A robot's wrist joint is driven by a belt through a small strain-wave reducer, set in one cheek of the forearm. This part holds the reducer in the cheek and carries the fast input shaft.

Zero is the cheek's outer face, plus outward.

- Cheek: 40 mm bore that fits the reducer's body, and four M2.5 threads on a 46 mm circle. It lies in a recess 53 mm across.
- Reducer: input face at 0, four M2.5 threads on a 34 mm circle. Its 28 mm cavity takes a spigot 3.5 mm deep; nearer the middle, room is free to the wave generator at −5.5. Its grease must stay in.
- Joint torque: 3.3 N·m at peak.
- Shaft: 5 mm, two bearings 5 × 13 × 4 mm, lip seal 9 × 2 mm, up to 3,920 rpm.
- Belt pull: 40 N, centred at +11. The pulley may be hollowed to 17 mm inside, up to +9.9.
- Per year: 200.

Reducer, adapter and shaft should go into the arm as one cartridge, so the flange has two rings of holes. Four screws on 34 mm hold the reducer to it, and four on 46 mm hold it to the cheek. At peak the inner four take the most, 3.3 / 0.017 / 4 = 49 N each. The flange is 52 mm in the 53 mm recess, and 3.5 mm thick.

Length is scarce. A 14 mm boss carries the lip seal inward and ends 0.5 mm from the wave generator. That lets the inner bearing sit level with the cheek's face. The outer one follows 7.5 mm further out, in a 16 mm nose that the pulley reaches over. With the belt at +11, the outer bearing takes 40 × 11 / 7.5 = 59 N.

It is turned from 6061, with seal and bearing seats in one chucking so that the lip runs true. The 27.98 mm spigot centres the reducer, and an O-ring in it seals the grease.

CAD program (FreeCAD, mm):

```python
"""J5 adapter. z = 0 is the reducer's output face, so the cheek's outer face is at z = 17; +z is outward."""

import math
import FreeCAD as App
import Part
from FreeCAD import Vector

PLAY = 0.02

# strain wave reducer unit size 8, 50:1
SIZE_8_LENGTH = 17
SIZE_8_RING = (34, 2.5, 4)  # pitch circle, screw and count in the housing
SIZE_8_CAVITY = (28, 3.5)  # diameter, depth left for the adapter's spigot

BEARINGS = {"695": (5, 13, 4)}  # sealed on both sides, 2RS
OUTER_SEAT = {code: d + PLAY for code, (_, d, _) in BEARINGS.items()}  # an outer ring slips in; both are bonded in this part, which keeps the shaft from sliding out
CORD_GROOVE = (0.8, 1.4)
SEALS = {5: (9, 2)}  # radial lip seals by their shaft: outside, width
SEAL_STOP = 0.8
SEAL_ROOM = 0.2
J5_FLANGE = (52, 3.5)
J5_RING = (46, 2.5, 4)
J5_BOSS, J5_NOSE, J5_SPAN = (14, 1.5), 16, 7.5
CLEARANCE = {2.5: 2.9}


def polar(r, angle):
    return (r * math.cos(math.radians(angle)), r * math.sin(math.radians(angle)))


def ring(pattern, start=0.0):
    pcd, _, count = pattern
    return [polar(pcd / 2, start + 360 * k / count) for k in range(count)]


def cord_groove(d, z):
    return (d - 2 * CORD_GROOVE[0], z - CORD_GROOVE[1] / 2, z + CORD_GROOVE[1] / 2)


def sealed_bore(start, bearing):
    """The first steps of a bore that a shaft leaves a reducer's grease by: a rim, and the lip seal's seat. A bearing follows."""
    shaft = BEARINGS[bearing][0]
    d, width = SEALS[shaft]
    return [(shaft + 1.5, start + SEAL_STOP), (d, start + SEAL_STOP + width + SEAL_ROOM)]


J5_SPIGOT_Z = SIZE_8_LENGTH - SIZE_8_CAVITY[1]
J5_SEAL_BORE = sealed_bore(J5_SPIGOT_Z - J5_BOSS[1], "695")
J5_BEARING_Z = (J5_SEAL_BORE[-1][1], J5_SEAL_BORE[-1][1] + J5_SPAN)
J5_NOSE_Z = J5_BEARING_Z[1] + BEARINGS["695"][2]

start = J5_SPIGOT_Z - J5_BOSS[1]
flange_z = SIZE_8_LENGTH + J5_FLANGE[1]
edge = 0.3

boss_r = J5_BOSS[0] / 2
spigot_r = (SIZE_8_CAVITY[0] - PLAY) / 2
flange_r = J5_FLANGE[0] / 2
nose_r = J5_NOSE / 2
bearing_r = OUTER_SEAT["695"] / 2
(rim_d, rim_z), (seal_d, seal_z) = J5_SEAL_BORE
rim_r, seal_r = rim_d / 2, seal_d / 2
groove_d, groove_z0, groove_z1 = cord_groove(SIZE_8_CAVITY[0], J5_SPIGOT_Z + 1.8)

# (radius, z) along the outside, with every standing edge chamfered
outside = [
    (boss_r - edge, start),
    (boss_r, start + edge),
    (boss_r, J5_SPIGOT_Z),
    (spigot_r - edge, J5_SPIGOT_Z),
    (spigot_r, J5_SPIGOT_Z + edge),
    (spigot_r, groove_z0),
    (groove_d / 2, groove_z0),
    (groove_d / 2, groove_z1),
    (spigot_r, groove_z1),
    (spigot_r, SIZE_8_LENGTH),
    (flange_r - edge, SIZE_8_LENGTH),
    (flange_r, SIZE_8_LENGTH + edge),
    (flange_r, flange_z - edge),
    (flange_r - edge, flange_z),
    (nose_r, flange_z),
    (nose_r, J5_NOSE_Z - edge),
    (nose_r - edge, J5_NOSE_Z),
]

# the same along the bore
inside = [
    (rim_r + edge, start),
    (rim_r, start + edge),
    (rim_r, rim_z - edge),
    (rim_r + edge, rim_z),
    (seal_r, rim_z),
    (seal_r, seal_z - edge),
    (seal_r + edge, seal_z),
    (bearing_r, seal_z),
    (bearing_r, J5_NOSE_Z - edge),
    (bearing_r + edge, J5_NOSE_Z),
]

points = [Vector(r, 0, z) for r, z in outside + inside[::-1]]
section = Part.Face(Part.makePolygon(points + points[:1]))
piece = section.revolve(Vector(0, 0, 0), Vector(0, 0, 1), 360)

J5_ADAPTER_HOLES = {
    "reducer": ring(SIZE_8_RING, 45),
    "cheek": ring(J5_RING),
}
holes = [
    Part.makeCylinder(CLEARANCE[2.5] / 2, J5_FLANGE[1], Vector(x, y, SIZE_8_LENGTH))
    for places in J5_ADAPTER_HOLES.values()
    for x, y in places
]

result = piece.cut(holes)
Part.show(result)
```
